- Purpose: carry a drone's rear lifting motor on top of its tail boom.
- Datum: where the motor's axis meets the boom's axis; y aft, z up, in mm.
- Boom: carbon tube, 16 diameter, along y.
- Below it a clamp half meets this part, with four 2.2 mm thread-forming screws from underneath at x ±11.2, y −50 and 10.5. The screws reach z 6.5.
- Motor: 32 diameter, four M3 × 6 screws on a 16 circle, driven from below into threads 3.5 mm deep. The shaft's end needs a central hole.
- Three 2 mm motor wires leave the boom at y −27 through a grommet and must come up to the motor.
- Loads: 19 N up, and 0.28 N m about the motor's axis.
- Outdoors.
- Yearly need: 2,000.

Thrust pulls this part off the boom, so the screws and their bosses matter most. The pair at y 10.5 takes 19 × 50 / 60.5 = 16 N, or 8 N a screw. The same 60.5 mm spacing turns the motor's torque into only 4.6 N sideways on each saddle.

It is an injection-moulded box in PA6-GF30, open toward the boom, with 1.4 mm walls and a 1.6 mm roof. Thin cross ribs at both screw pairs form saddles for the tube. The box stops 0.2 mm above the boom's axis, so tightening grips the tube before the halves can meet.

The motor sits at z 17.5. A disc 23 mm across thickens the roof to 3 mm, so the screws enter the motor by 3 mm and don't reach the end of its threads. Their heads clear the boom by more than 5 mm. A 7 mm hole at y −24 brings the wires up beside the motor. The walls taper by 0.7° toward the top, and the part needs no slide.

The model, in CadQuery:

```python
"""Rear mount top."""

import math
import cadquery as cq

CRADLE_PLATE = 3
MOTOR_CIRCLE = 16
BOOM_D = 16
MOUNT_FRONT = 58
MOUNT_BACK = 17
MOUNT_HALF = 15
MOUNT_TOP = 17.5
MOUNT_ROWS = (-50, 10.5)
MOUNT_SCREWS = [(x, y) for y in MOUNT_ROWS for x in (-11.2, 11.2)]
MOUNT_LEADS = -24
CLAMP_GAP = 0.2  # each half of a clamp stops this far short of the boom's axis
PILOT = 1.8
MOUNT_ROUND = 0.7


def slope(degrees):
    return math.tan(math.radians(degrees))


def pin(start, end, d, draft):
    """A round boss or hole, d across at its start, that narrows toward its end by the draft."""
    way = cq.Vector(*end) - cq.Vector(*start)
    return cq.Solid.makeCone(d / 2, d / 2 - way.Length * slope(draft), way.Length, cq.Vector(*start), way)


seam, top = CLAMP_GAP, MOUNT_TOP
roof = top - 1.6


def block(inset, end):
    """The mount's plan, drawn in by the inset and carried up from the seam with a draft."""
    plan = (
        cq.Sketch()
        .rect(2 * (MOUNT_HALF - inset), MOUNT_FRONT + MOUNT_BACK - 2 * inset)
        .vertices()
        .fillet(4 - inset)
    )
    return (
        cq.Workplane("XY", origin=(0, (MOUNT_BACK - MOUNT_FRONT) / 2, seam))
        .placeSketch(plan)
        .extrude(end - seam, taper=0.7)
    )


def is_sharp(edge):
    """The corners of a room, but for those that lie in the plane of its mouth."""
    c = edge.Center()
    at_roof = c.z > roof - 0.01
    at_post = c.z > seam + 0.01 and min(abs(c.y - y) for y in MOUNT_ROWS) < 2.2
    return at_roof or at_post


# saddles that grip the boom
saddles = (
    cq.Workplane("XY", origin=(0, 0, roof + 0.5))
    .pushPoints([(0, y) for y in MOUNT_ROWS])
    .rect(2 * (MOUNT_HALF - 0.8), 1.5)
    .extrude(-(roof + 0.5 - seam), taper=0.6)
)
room = block(1.4, roof).cut(saddles)
for x, y in MOUNT_SCREWS:
    room = room.cut(pin((x, y, roof + 0.5), (x, y, seam), 5.9, 0.6))

half = block(0, top)
for cell in room.solids().vals():
    half = half.cut(cq.Workplane(obj=cell).edges().filter(is_sharp).fillet(MOUNT_ROUND))

# motor plate
half = half.union(
    cq.Workplane("XY", origin=(0, 0, top - CRADLE_PLATE))
    .circle(23 / 2)
    .extrude(roof + 0.5 - (top - CRADLE_PLATE))
)

# screw pilots
for x, y in MOUNT_SCREWS:
    half = half.cut(pin((x, y, seam), (x, y, 8), PILOT + 0.08, 0.5))

# shaft, leads and motor screws
above = cq.Workplane("XY", origin=(0, 0, 9))
half = half.cut(above.pushPoints([(0, 0), (0, MOUNT_LEADS)]).circle(7 / 2).extrude(21))
half = half.cut(
    above.rarray(MOTOR_CIRCLE / 2**0.5, MOTOR_CIRCLE / 2**0.5, 2, 2).circle(3.3 / 2).extrude(21)
)

# boom
half = half.cut(cq.Workplane("XZ").circle(BOOM_D / 2).extrude(MOUNT_FRONT + 40, both=True))

result = half
```
